Shell of a bench syringe pump: front, top and back. It carries the mechanism and gets spills and ethanol. 300 a year, no tooling budget; keep it light.

Datum: bottom front edge, mid-width; y back, z up. Top z 80, back y 216, width 193.9 between welded side plates.

Top, from (0, 140): M3 rail screws x −69 to 51 by 20, y ±48; M4 screws (−91, ±63.5), (73 and 91, ±56.5), (84, −40), (84, 22); 8 mm posts (82, ±64); belt opening 11 x 40 at (86.1, −4.5). Seals under the mechanism close the belt opening and the post holes.

Front, read from above: display 105.5 x 67.2 on a 124 x 74 board, M3 mounts ±59, ±31. An overlay, 182 x 72, is stuck on over the gap round the display and seals it.

Back (x, z): socket 12, flats 11, (−70, 42); switch cut-out 19.4 x 13 (−35, 42); board mounts (28 ± 35, 45 ± 25).

Base pan, M3: back (±45, 12), below (±60, 10.5). Front feet, 15 across: (±88, 21).

Front, top and back are one strip, so no seam crosses the wet top. It is 5052 aluminium, 1.9 mm thick, laser cut and bent four times with an inner radius of 1.9 mm; 5052 bends and welds well and is a third of steel's weight.

From a 17 mm lip the front rises at 45 degrees for 89 mm, which takes the 74 mm display board and faces a user looking down. The display stands in an opening with 0.5 mm round it.

Under the lip a flange, 16 mm deep, takes the base pan's front screws. Their holes are slots, 1.5 mm longer than wide, because four bends scatter. The flange is cut back by 5 mm at each front foot, which leaves 2.5 mm between them.

Rail screws and board mounts get 4.2 mm holes for pressed-in nuts and standoffs, so the thin sheet needs no threads. M4 screws pass through 4.5 mm holes and the posts through 9 mm ones, which they don't touch.

The part in CadQuery (millimetres):

```python
"""Case."""

import math
import cadquery as cq

CASE_W, CASE_D, CASE_H = 200, 216, 80
LIP_H, SLOPE = 17, 45
SHEET, BEND_R = 1.9, 1.9
CHEEK_T = 3.04
RETURN_W, FOOT_NOTCH = 16, (24, 20)  # flange under the front lip, cut back round the front feet
OUTER_R = BEND_R + SHEET
INNER_W = CASE_W - 2 * CHEEK_T
DECK_Y = (CASE_H - LIP_H) / math.tan(math.radians(SLOPE))
PROFILE = [(RETURN_W, 0), (0, 0), (0, LIP_H), (DECK_Y, CASE_H), (CASE_D, CASE_H), (CASE_D, OUTER_R)]
M3_CLEAR, M4_CLEAR, CLINCH_HOLE, STUD_HOLE, CORNER_R = 3.4, 4.5, 4.2, 3, 2
BASE_SLOT = 1.5  # the base's front screws sit in slots, which take up the scatter of the bends
OVERLAY_R = 0.5
SCREEN_W = 105.5
SCREEN_H = 67.2
OPENING = (SCREEN_W + 1, SCREEN_H + 1)  # the panel stands in it, flush with the slope
DISPLAY_STUDS = [(x, y) for x in (-59, 59) for y in (-31, 31)]
SOCKET_AT, SOCKET_HOLE, SOCKET_FLATS = (-70, 42), 12.2, 11.2  # DC socket 5.5 x 2.1
SWITCH_AT, SWITCH_CUT = (-35, 42), (19.4, 13)  # rocker switch 21 x 15
BACK_SCREWS = [(-45, 12), (45, 12)]
BOARD_AT = (28, 45)
BOARD_HOLES = [(x, z) for x in (-35, 35) for z in (-25, 25)]
STANDOFFS = [(BOARD_AT[0] + x, BOARD_AT[1] + z) for x, z in BOARD_HOLES]
FOOT_IN = 21
FEET = [(x, y) for y in (FOOT_IN, CASE_D - FOOT_IN) for x in (-88, 88)]
FRONT_SCREWS = [(-60, 10.5), (60, 10.5)]
AXIS_Y = 140
PLATE_X = -91
PLATE_SCREWS = [(0, -63.5), (0, 63.5)]
HOLDER_X = 82
HOLDER_W = 30
POST_Y = 64
POST_CLEAR = 9
HOLDER_SCREWS = [(x, y) for x in (-9, 9) for y in (-56.5, 56.5)]
POCKET_R = 4.5
BELT_SLOT = (11, 40)
BELT_SLOT_Y = -4.5
CLIP_GROOVE = 1.1
CLIP_LAND = 1.5
RAIL_Y = 48
RAIL_X = -9
RAIL_HOLES = [RAIL_X + 20 * i for i in range(-4, 5)]
FIXED_BEARING = (17, 9, 9)
LOCK_NUT_T = 3
BEARING_X = HOLDER_X - HOLDER_W / 2 + CLIP_LAND + CLIP_GROOVE  # where the lead screw's right shoulder meets its bearing
PULLEY_X = BEARING_X + FIXED_BEARING[1] + LOCK_NUT_T
FACE_L = 9
BELT_X = PULLEY_X + FACE_L / 2
BRACKET_Y = -9
BRACKET_SCREWS = [(2, BRACKET_Y + y) for y in (-31, 31)]  # hold the motor's bracket under the deck, from the middle of the block that holds the syringes
SLOPE_PLANE = cq.Plane(
    origin=(0, DECK_Y / 2, (LIP_H + CASE_H) / 2),
    xDir=(1, 0, 0),
    normal=(0, -math.sin(math.radians(SLOPE)), math.cos(math.radians(SLOPE))),
)
RAIL_SCREWS = [(x, y) for x in RAIL_HOLES[1:-1] for y in (-RAIL_Y, RAIL_Y)]
BLOCK_SCREWS = [(PLATE_X + x, y) for x, y in PLATE_SCREWS] + [(HOLDER_X + x, y) for x, y in HOLDER_SCREWS]
MOUNT_SCREWS = [(HOLDER_X + x, y) for x, y in BRACKET_SCREWS]
POSTS = [(HOLDER_X, -POST_Y), (HOLDER_X, POST_Y)]
DECK_HOLES = [(CLINCH_HOLE, RAIL_SCREWS), (M4_CLEAR, BLOCK_SCREWS + MOUNT_SCREWS), (POST_CLEAR, POSTS)]


def round_bends(body, corners, radius):
    """Fillet the bend edges that run along X through the given (y, z) corners."""
    edges = [body.edges("|X").edges(cq.selectors.NearestToPointSelector((0, y, z))).val() for y, z in corners]
    return body.newObject(edges).fillet(radius)


# inner face of the sheet
SETBACK = SHEET * math.tan(math.radians(SLOPE / 2))
INSIDE = [
    (RETURN_W, SHEET),
    (SHEET, SHEET),
    (SHEET, LIP_H - SETBACK),
    (DECK_Y + SETBACK, CASE_H - SHEET),
    (CASE_D - SHEET, CASE_H - SHEET),
    (CASE_D - SHEET, OUTER_R),
]

case = cq.Workplane("YZ").polyline(PROFILE + INSIDE[::-1]).close().extrude(INNER_W / 2, both=True)
case = round_bends(case, PROFILE[1:-1], OUTER_R)
case = round_bends(case, INSIDE[1:-1], BEND_R)

# deck
belt_slot = cq.Sketch().push([(BELT_X, BELT_SLOT_Y)]).rect(*BELT_SLOT).reset().vertices().fillet(POCKET_R)
case = (
    case.copyWorkplane(cq.Workplane("XY", origin=(0, AXIS_Y, CASE_H)))
    .placeSketch(belt_slot)
    .cutBlind(-SHEET)
)
for d, places in DECK_HOLES:
    case = case.pushPoints(places).circle(d / 2).cutBlind(-SHEET)

# slope
opening = cq.Sketch().rect(*OPENING).vertices().fillet(OVERLAY_R)
case = (
    case.copyWorkplane(cq.Workplane(SLOPE_PLANE))
    .placeSketch(opening)
    .cutBlind(-SHEET)
    .pushPoints(DISPLAY_STUDS)
    .circle(STUD_HOLE / 2)
    .cutBlind(-SHEET)
)

# flange under the front lip
notches = (
    cq.Workplane("XY", origin=(0, 0, -SHEET))
    .pushPoints(FEET[:2])
    .rect(*FOOT_NOTCH)
    .extrude(3 * SHEET)
    .edges("|Z")
    .fillet(CORNER_R)
)
case = (
    case.copyWorkplane(cq.Workplane("XY", origin=(0, 0, SHEET)))
    .pushPoints(FRONT_SCREWS)
    .slot2D(BASE_SLOT + M3_CLEAR, M3_CLEAR, 90)
    .cutBlind(-SHEET)
    .cut(notches)
)

# back
socket = cq.Sketch().push([SOCKET_AT]).circle(SOCKET_HOLE / 2).rect(2 * SOCKET_HOLE, SOCKET_FLATS, mode="i")
case = (
    case.copyWorkplane(cq.Workplane("XZ", origin=(0, CASE_D - SHEET, 0)))
    .placeSketch(socket)
    .cutBlind(-SHEET)
    .pushPoints([SWITCH_AT])
    .rect(*SWITCH_CUT)
    .cutBlind(-SHEET)
    .pushPoints(BACK_SCREWS)
    .circle(M3_CLEAR / 2)
    .cutBlind(-SHEET)
    .pushPoints(STANDOFFS)
    .circle(CLINCH_HOLE / 2)
    .cutBlind(-SHEET)
)

result = case
```
